On the lower handle of hand snips, one fastener joins handle to blade and also serves as the post that a safety latch hooks.

Heights are from the handle's outer face on the latch side.
- Below it: a channel handle 13 mm wide with 5.6 mm holes in both walls, a blade tang between them bored 5.5 mm, then a 0.8 mm washer and an M4 nylon-insert nut, 5 mm high.
- The joint turns at each cut under 1.5 kN across the axis. A fully tightened nut must not pinch it, as nobody adjusts it.
- Above it: the latch plate swings in between 2.9 and 4.4 mm. Its slot is about 7.7 mm wide, pulls sideways with 29 N and must not lift off.
- A thumb tab on the latch reaches 10.4 mm; stay well below it.
- Driver: cross recess, size 2.
- Used in the damp. Quantity 50,000 a year.

A shoulder screw lets the nut be driven tight without touching the joint. The 5.4 mm pin is 13.3 mm long, 0.3 mm more than the handle's width, so washer and nut stop against its end. Both handle walls carry it, in double shear at 1,530 / (2 × 22.9) = 33 MPa.

Above the handle, a 6.3 mm collar stands 4.8 mm high. The latch plate passes under the head with 0.4 mm to spare. The domed head is 9.5 mm across, wider than the slot, so the plate cannot lift off. It tops out at 7.6 mm, 2.8 mm below the thumb tab.

The M4 end is 7 mm long, with a short neck at the shoulder, and reaches through washer and nut.

The diameters run 9.5, 6.3, 5.4 and 4 mm, always falling toward the tip, so the screw can be cold headed in 23MnB4 together with its cross recess. It is then thread rolled, hardened and zinc plated.

The part in CadQuery (millimetres):

```python
"""Keeper screw."""

import cadquery as cq

SHEET = 2
WIDTH = 13
STAGGER = (SHEET + 0.1) / 2
LATCH = 1.5
PIN = 5.4
THREAD = 4
THREAD_PITCH = 0.7
THREAD_LENGTH = 7
HEAD, HEAD_RIM, HEAD_HEIGHT, DOME = 9.5, 0.8, 2.8, 6
CROSS, CROSS_WIDTH, CROSS_DEPTH, CONE, CONE_FLOOR = 4.4, 1, 2.2, 2.4, 1.6  # takes a PH2 driver (ISO 4757 H2)
COLLAR, WASHER_GAP = 6.3, 0.8  # the collar's diameter, and the latch plate's gap above the other handle, on which it turns
END_PLAY = 0.3  # the tang screws' pins are longer than the handle is wide, so that a tight nut cannot pinch the tang
TANG_PIN = WIDTH + END_PLAY
KEEPER_COLLAR = WASHER_GAP + LATCH + 2 * STAGGER + 0.4


def shank(diameter, plain, thread, pitch, length):
    """A plain length, a neck in which the rolled thread runs out, and the thread."""
    return (
        cq.Workplane("XY")
        .circle(diameter / 2)
        .extrude(-plain)
        .faces("<Z")
        .workplane()
        .circle((thread - 0.65 * pitch) / 2)
        .extrude(pitch)
        .faces("<Z")
        .workplane()
        .circle(thread / 2)
        .extrude(length - plain - pitch)
        .faces("<Z")
        .edges()
        .chamfer(0.5)
    )


collar = KEEPER_COLLAR
plain = TANG_PIN

top, floor = collar + HEAD_HEIGHT, collar + HEAD_HEIGHT - CROSS_DEPTH
head = (
    cq.Workplane("XZ")
    .moveTo(CONE / 2, top)
    .radiusArc((HEAD / 2, collar + HEAD_RIM), DOME)
    .lineTo(HEAD / 2, collar)
    .lineTo(0, collar)
    .lineTo(0, floor)
    .lineTo(CONE_FLOOR / 2, floor)
    .close()
    .revolve(360, (0, 0), (0, 1))
)
recess = cq.Workplane("XY", origin=(0, 0, top))

result = (
    head
    .union(cq.Workplane("XY").circle(COLLAR / 2).extrude(collar))
    .union(shank(PIN, plain, THREAD, THREAD_PITCH, plain + THREAD_LENGTH))
    .cut(recess.rect(CROSS, CROSS_WIDTH).extrude(-CROSS_DEPTH))
    .cut(recess.rect(CROSS_WIDTH, CROSS).extrude(-CROSS_DEPTH))
)
```
